This is the liquid tank of a disinfection robot, 300 a year. It must yield 16 litres of dilute peroxide or hypochlorous acid.

Datum: middle of the underside, x forwards, y left. The tank stands on a foam pad. The lid's underside is at 355 mm, resting on the 1 mm heads of ten M5 rivet nuts at (±143, ±40), (0, ±115) and (±100, ±115). They grip walls of 3 to 5.5 mm. What hangs from the lid reaches 116 mm forwards, 83 mm back and 96 mm to each side, and must pass the opening.

The full mark is at 241 mm; the pump draws down to 21 mm. Two M20 fittings go through the left wall at x = −62 and 0, 35 mm up. The floor must have no hole.

Four 10 mm rods stand at (±158, ±128). The cover leaves 350 x 285 mm.

HDPE stands both liquids, and rotomoulding gives a seamless hollow body from a cheap tool, which suits 300 a year. It is moulded shut; the openings are cut afterwards.

The top measures 320 x 264 mm and the height is 354 mm, which leaves 1 mm for the nut heads. Walls taper by 1° for release. Inside, about 73,900 mm² × 236.5 mm gives 17.5 L at the full mark. Some 1.2 L lies below the pump's inlet, so 16 L can be drawn.

The upright corners have a 40 mm radius. They pass the rods with 7 mm to spare, and the plastic flows evenly round them.

The mouth is 252 x 196 mm, 2 mm clear of the hanging parts at the sides. The rim left round it takes the nuts in 7 mm holes; a 4.5 mm wall is within their grip. Two 20.5 mm holes in the side wall take the fittings.

The model, in CadQuery:

```python
"""Tank."""

import math
import cadquery as cq

DECK_T = 3
TRAY_Z = 356
TRAY_TOP = TRAY_Z + DECK_T
PAN_T = 2
TANK_PAD_SQUEEZED = 8
TANK_Z, TANK_H = TRAY_TOP + PAN_T + TANK_PAD_SQUEEZED, 354
TANK, TANK_CORNER, TANK_EDGE, TANK_WALL, TANK_DRAFT = (320, 264), 40, 10, 4.5, 1  # 17.5 L stand at the top tick; the pump draws 16 of them
TANK_TOP = TANK_Z + TANK_H
MOUTH, MOUTH_CORNER = (252, 196), 20
RIVET_NUT_HOLE = 7
LID_SCREWS = [(x, y) for x in (-143, 143) for y in (-40, 40)] + [(x, y) for x in (-100, 0, 100) for y in (-115, 115)]
PORT_HOLE = 20.5
PORT_Z, PORT_XS = 404, (-62, 0)  # in the tank's left wall, over the pan: overflow, drain


def tan(degrees):
    return math.tan(math.radians(degrees))


def tub(length, width, corner, height, draft, edge):
    """A solid on z = 0 that widens upward to length x width, with a round edge at both ends."""
    less = height * tan(draft)
    bottom = cq.Sketch().rect(length - 2 * less, width - 2 * less).vertices().fillet(corner - less)
    top = cq.Sketch().rect(length, width).vertices().fillet(corner)
    return (
        cq.Workplane("XY")
        .placeSketch(bottom, top.moved(cq.Location((0, 0, height))))
        .loft(ruled=True)
        .faces("<Z or >Z")
        .edges()
        .fillet(edge)
    )


def tank_solid(inset):
    return tub(
        TANK[0] - 2 * inset, TANK[1] - 2 * inset, TANK_CORNER - inset, TANK_H - 2 * inset, TANK_DRAFT, TANK_EDGE - inset
    ).translate((0, 0, inset))


TANK_PORTS = cq.Plane(
    origin=(0, TANK[1] / 2 - (TANK_TOP - PORT_Z) * tan(TANK_DRAFT), PORT_Z - TANK_Z),
    xDir=(1, 0, 0),
    normal=(0, 1, -tan(TANK_DRAFT)),
)  # on the wall's outside

mouth = (
    cq.Workplane("XY", origin=(0, 0, TANK_H))
    .box(*MOUTH, 4 * TANK_WALL)
    .edges("|Z")
    .fillet(MOUTH_CORNER)
)
screw_holes = (
    cq.Workplane("XY", origin=(0, 0, TANK_H))
    .pushPoints(LID_SCREWS)
    .circle(RIVET_NUT_HOLE / 2)
    .extrude(-2 * TANK_WALL)
)
port_holes = (
    cq.Workplane(TANK_PORTS)
    .pushPoints([(x, 0) for x in PORT_XS])
    .circle(PORT_HOLE / 2)
    .extrude(2 * TANK_WALL, both=True)
)

result = tank_solid(0).cut(tank_solid(TANK_WALL)).cut(mouth).cut(screw_holes).cut(port_holes)
```
